Please design the anticlockwise propeller (seen from above) for a ducted drone. It sits under its motor and pushes the craft up.

Datum: the underside of the shaft's 3 mm flange, which the hub is pressed against. Below it stand 4.3 mm of 1.5 mm shaft, with a straight knurl 2.2 mm long that the hub is pressed over. The motor's bell, 14.2 mm across, turns with the propeller; its rim is 1.1 mm above the datum. The duct has a 58.6 mm bore and runs from 0.7 mm above the datum to 4.9 mm below; the propeller must stay within that height.

We want at least 1 N from 12 mN m, at 38,000 to 48,000 rpm. The propeller must stay tight on the shaft when damp and warm, and survive touching the duct. Our moulding shop can't fill polycarbonate under 1 mm. 40,000 a year.

Thin blades rule out our polycarbonate, so I mould it in PA6, which also bends rather than chips when it touches the duct.

Three blades span 55.9 mm, 1.35 mm from the bore. The leading edge is the higher one, so air goes down. The pitch is about 46 mm over the outer part: at 24 mm radius the blade climbs 2 mm over 6.5 mm. The chord is widest near half radius.

Each blade weighs about 0.19 g, and at 48,000 rpm it pulls 65 N on its root. Measured along the shaft, the section therefore grows from 0.7 mm at the tip to 0.9 mm at 14 mm radius and 2.2 mm near the hub. The edges are rounded, 0.5 mm thick at the rear (about 0.4 mm square to the blade) and over 0.6 mm at the front, so that they fill. Thrust is to be tested.

The hub is 5.4 mm across and 4.4 mm high. Its bore is 1.44 mm, +0.03/-0.035, at least 0.03 mm tight on a full 1.5 mm shaft, to allow for swelling. A countersink starts the press.

The part in FreeCAD (millimetres):

```python
"""Propeller CCW. z points up from the hub's underside; the brief's datum is the hub's top, at z = 4.4."""

import math

import FreeCAD as App
import Part
from FreeCAD import Vector

PROP_D, BLADES, HUB_D, HUB_H = 55.9, 3, 5.4, 4.4
PROP_BORE = 1.44
BLADE = [(1.3, -1.6, 1.1, 1.8, 3.1, 3.2), (3.6, -1.3, 0.9, 3, 3.6, 2.2), (6.4, -1, 0.7, 5.2, 4, 1.6), (10, -1.1, 0.6, 7.1, 4.2, 1.2),
         (14, -1.7, 0.6, 7.3, 4.2, 0.9), (19, -2.8, 0.8, 5.4, 3.8, 0.8), (24, -4.2, 1.1, 2.4, 3.1, 0.75), (28.4, -5.7, 1.3, -0.5, 2.7, 0.7)]
AEROFOIL = {0.0: 0, 0.08: 0.55, 0.25: 0.85, 0.5: 0.97, 0.7: 1, 0.88: 0.9, 1.0: 0.6}  # share of the chord from the trailing edge: share of the thickness over the edge's
BLADE_EDGE, BLADE_NOSE, CAMBER = 0.5, 0.28, 0.045
CHORD = list(AEROFOIL)


def camber_point(station, t, hand, lift=0.0):
    """A point of a blade's section, t of the way from the trailing to the leading edge, lift above the camber line."""
    r, y0, z0, y1, z1, _ = station
    chord = y1 - y0 - 2 * BLADE_NOSE
    return Vector(r, hand * (y0 + BLADE_NOSE + chord * t), z0 + (z1 - z0) * t + 4 * CAMBER * chord * t * (1 - t) + lift)


def spline(points, parameters):
    curve = Part.BSplineCurve()
    curve.interpolate(Points=points, Parameters=parameters)
    return curve.toShape()


def blade_section(station, hand):
    tail, nose = (camber_point(station, t, hand) + Vector(0, way * hand * BLADE_NOSE, 0) for t, way in ((0, -0.5), (1, 1)))
    half = {t: (BLADE_EDGE + (station[-1] - BLADE_EDGE) * share) / 2 for t, share in AEROFOIL.items()}
    upper, lower = ([camber_point(station, t, hand, side * half[t]) for t in CHORD] for side in (1, -1))
    return Part.Wire([spline(upper, CHORD), Part.Arc(upper[-1], nose, lower[-1]).toShape(),
                      spline(lower[::-1], [1 - t for t in CHORD[::-1]]), Part.Arc(lower[0], tail, upper[0]).toShape()])


hand = 1

sections = [blade_section(station, hand) for station in BLADE]
blade = Part.makeLoft(sections, True, False, False, 8)  # solid, smooth, open, degree up to 8
blade = blade.common(Part.makeCylinder(PROP_D / 2, 4 * HUB_H, Vector(0, 0, -2 * HUB_H)))

hub = Part.makeCylinder(HUB_D / 2, HUB_H)
blades = [blade.rotated(Vector(0, 0, 0), Vector(0, 0, 1), i * 360 / BLADES) for i in range(BLADES)]
prop = hub.multiFuse(blades).removeSplitter()

bore = Part.makeCylinder(PROP_BORE / 2, HUB_H + 2, Vector(0, 0, -1))  # press fit over the 1.5 mm shaft's knurl
sink_r = PROP_BORE / 2 + 0.3
sink_h = sink_r / math.tan(math.radians(82 / 2))
sink = Part.makeCone(0, sink_r, sink_h, Vector(0, 0, HUB_H - sink_h))

result = prop.cut(bore).cut(sink).removeSplitter()
Part.show(result)
```
